Design the clockwise blade, seen from above, of a two-blade drone propeller 1,041 mm across. It folds on an upright pin 48 mm from the shaft. Round the pin sits a knurled aluminium bush, 26 mm across and 22 mm high, which stays in the blade for good. A pillar 9 mm across stands 25.5 mm from the pin, toward the shaft, and the eye must swing past it. Washers above and below leave 22 mm for the eye's height. The pair has to lift 170 N in hover, near 2,420 rpm, and 327 N at 3,300 rpm. It flies outdoors in water spray, and pairs must balance. We need 900 of this hand a year.

At 900 a year a mould pays, and glass-filled nylon gives blades that repeat closely enough to pair by their moment. With its bush the blade weighs about 0.208 kg, centred 0.197 m from the shaft, so it pulls 4.9 kN at 3,300 rpm.

The eye is a strap 38 mm across, which clears the pillar by 2 mm, or 1.5 mm at the stub left by the gate. Beside the bush two legs of 6 × 22 mm carry the pull at a mean 19 MPa. The peak is higher, an estimated 49 MPa, and wet nylon has to prove it in a spin test. A neck as wide as the eye leads these legs straight into the blade.

The chord grows to 90 mm at 135 mm from the pin. The blade angle falls from 19° there to 9.5° at the tip. A channel under the neck and a shallow hollow under the crown keep the walls to what a mould can pack. Flutter is still to be tested.

CAD program (CadQuery, mm):

```python
"""Blade CW."""

import math
import cadquery as cq

PROP_D = 1041
BLADE_X = 48
BLADE_EYE = 38
BLADE_T = 22
BLADE_BUSH_D = 26
BLADE_ROWS = [(0, 37.6, 18.8, 21.4, 0, -11.2, 1), (8, 37.6, 18.8, 20, 0, -11.1, 1), (16, 37.6, 18.8, 18.2, 0, -10.6, 1), (32, 41, 19.5, 14.2, 2.5, -8.4, 0.8), (51, 53, 22, 10.8, 8, -4.7, 0.4),
              (72, 68, 25.5, 9.2, 15, -1, 0.1), (100, 85, 31, 8.6, 19, 2, 0), (135, 90, 32, 8.4, 19, 4, 0), (180, 86, 31, 8, 17, 5.5, 0), (235, 76, 28, 7.2, 15, 6.5, 0),
              (295, 64, 24, 6.2, 13, 7, 0), (355, 52, 19, 4.8, 11.5, 7, 0), (410, 40, 13, 3.6, 10.5, 7, 0), (450, 28, 6, 2.7, 10, 7, 0), (PROP_D / 2 - BLADE_X, 14, -3, 2, 9.5, 7, 0)]
AIRFOIL = [(0, 0), (0.02, 0.48), (0.06, 1), (0.15, 1.14), (0.3, 1.25), (0.45, 0.9), (0.65, 0.45), (0.85, 0.24), (1, 0)]
ARCH = [(0, 0), (0.01, 0.9), (0.02, 1), (0.03, 1), (0.5, 1), (0.97, 1), (0.98, 1), (0.99, 0.9), (1, 0)]
HOLLOW = [(0.04, 0), (0.08, 0.33), (0.12, 0.6), (0.18, 1.3), (0.28, 1.46), (0.38, 0.8), (0.48, 0.37), (0.55, 0.27), (0.62, 0)]
CHANNEL = [(0.13, 0), (0.14, 0.9), (0.15, 1), (0.16, 1), (0.5, 1), (0.84, 1), (0.85, 1), (0.86, 0.9), (0.87, 0)]
BLADE_EDGE, BLADE_WALL, ARCH_ROOF, EYE_TAPER = 1, 6.3, 5, 0.25
EYE_RIM, CHANNEL_W, CHANNEL_TOP, CHANNEL_CORNER = 1.2, 27.2, 5, 1  # the channel ends at a thin rim round the bush
GATE_Y, GATE_Z, GATE_STUB = (-2.5, 2.5), (-BLADE_T / 2, 4 - BLADE_T / 2), 0.5  # what is left of the mould's gate behind the eye


def span(x, y, z):
    """A block between the given limits."""
    return cq.Workplane(origin=(x[0], y[0], z[0])).box(x[1] - x[0], y[1] - y[0], z[1] - z[0], centered=False)


def blade_plane(row):
    """The plane of a blade section: x runs from the leading edge back along the chord."""
    x, chord, lead, depth, angle, rise, arch = row
    back = cq.Vector(0, -math.cos(math.radians(angle)), -math.sin(math.radians(angle)))
    return cq.Plane(origin=cq.Vector(x, 0, rise) - back * lead, xDir=back, normal=(-1, 0, 0))


def mix(a, b, share):
    return a + (b - a) * share


def blade_curves(row):
    """The control points of a section's back and of its hollow."""
    chord, depth, arch = row[1], row[3], row[6]
    land, hollow = mix(0.6, 0.1, arch) * BLADE_EDGE, max(depth - mix(BLADE_WALL, ARCH_ROOF, arch), 0.1)
    curve = lambda outer, root, share, base, rise: [(land + mix(a[0], b[0], share) * (chord - 2 * land), base + mix(a[1], b[1], share) * rise) for a, b in zip(outer, root)]
    return curve(AIRFOIL, ARCH, arch, BLADE_EDGE, depth - BLADE_EDGE), curve(HOLLOW, CHANNEL, arch * (2 - arch), 0, hollow)


def blade_section(row):
    chord, (back, under) = row[1], blade_curves(row)
    land = back[0][0]
    return (
        cq.Workplane(blade_plane(row))
        .bezier(back)
        .polyline([back[-1], (chord, BLADE_EDGE / 2), (chord - land, 0), under[-1]])
        .bezier(under[::-1])
        .polyline([under[0], (land, 0), (0, BLADE_EDGE / 2), back[0]])
        .wire()
        .val()
    )


def channel_end(less):
    return (
        cq.Sketch()
        .push([(CHANNEL_CORNER + BLADE_EYE / 2, 0)])
        .rect(BLADE_EYE, CHANNEL_W - 2 * less)
        .reset()
        .circle(BLADE_BUSH_D / 2 + EYE_RIM + less, mode="s")
        .clean()
        .reset()
        .vertices("<X")
        .fillet(CHANNEL_CORNER - less)
        .reset()
    )


def make_blade_ccw():
    """The neck is as wide as the eye, and its two legs run straight into the strap. Blades are weighed on a knife edge and fitted in pairs whose moments agree within 25 g mm."""
    airfoil = cq.Workplane(obj=cq.Solid.makeLoft([blade_section(row) for row in BLADE_ROWS]))
    r, t = BLADE_EYE / 2, BLADE_T / 2
    eye = (
        cq.Workplane("XZ")
        .polyline([(0, -t), (-r, -t), (EYE_TAPER - r, t), (0, t)])
        .close()
        .revolve(360, (0, 0, 0), (0, 1, 0))
    )
    rim = BLADE_BUSH_D / 2 + EYE_RIM
    slope = (
        cq.Workplane("XZ")
        .polyline([(rim, t), (rim + 1.5 * t, 0), (rim + 1.5 * t, t)])
        .close()
        .extrude(BLADE_EYE, both=True)
    )
    channel = (
        cq.Workplane("XY", origin=(0, 0, -t))
        .placeSketch(channel_end(0), channel_end(EYE_TAPER).moved(cq.Location((0, 0, CHANNEL_TOP + t))))
        .loft(ruled=True)
    )
    below = span((-r, r), (-BLADE_EYE, BLADE_EYE), (-2 * t, -t))
    return (
        eye.cut(slope)
        .cut(channel)
        .union(airfoil)
        .union(span((-r - GATE_STUB, 1 - r), GATE_Y, GATE_Z))
        .cut(below)
        .cut(cq.Workplane().cylinder(2 * BLADE_T, BLADE_BUSH_D / 2))
    )


result = make_blade_ccw().mirror("XZ")
```
